Each quadcopter needs a blank place on its top deck where the buyer can add a mark or number. 20,000 a year.

- The deck is flat carbon plate, 28 mm wide at that place. An overhang of up to 1 mm at each edge is accepted.
- Measured from the middle of the place, openings in the deck begin 8 mm ahead and 13 mm behind. They may be partly covered.
- The face should be as large as the deck allows and read the same from any side.
- The battery's strap doesn't reach it. It sees handling and dry weather.

A disc has no right way up and no corners to lift, so it can be stuck on at any angle. At 29 mm across it uses the full width of the deck and hangs over by 0.5 mm at each edge, within the allowance. That is the price of the larger face: the two short overhangs are where a fingernail could start to peel it.

It also bridges the ends of the openings ahead and behind. PET film 0.2 mm thick is stiff enough to lie flat across them, where a thin soft film would sag. The film is bought self-adhesive and cut on a steel-rule die. The face is left plain.

The part in FreeCAD (millimetres):

```python
"""Label. Left blank."""

import FreeCAD as App
import Part
from FreeCAD import Vector

LABEL_D = 29
LABEL_T = 0.2

label = Part.makeCylinder(LABEL_D / 2, LABEL_T)

result = label
Part.show(result)
```
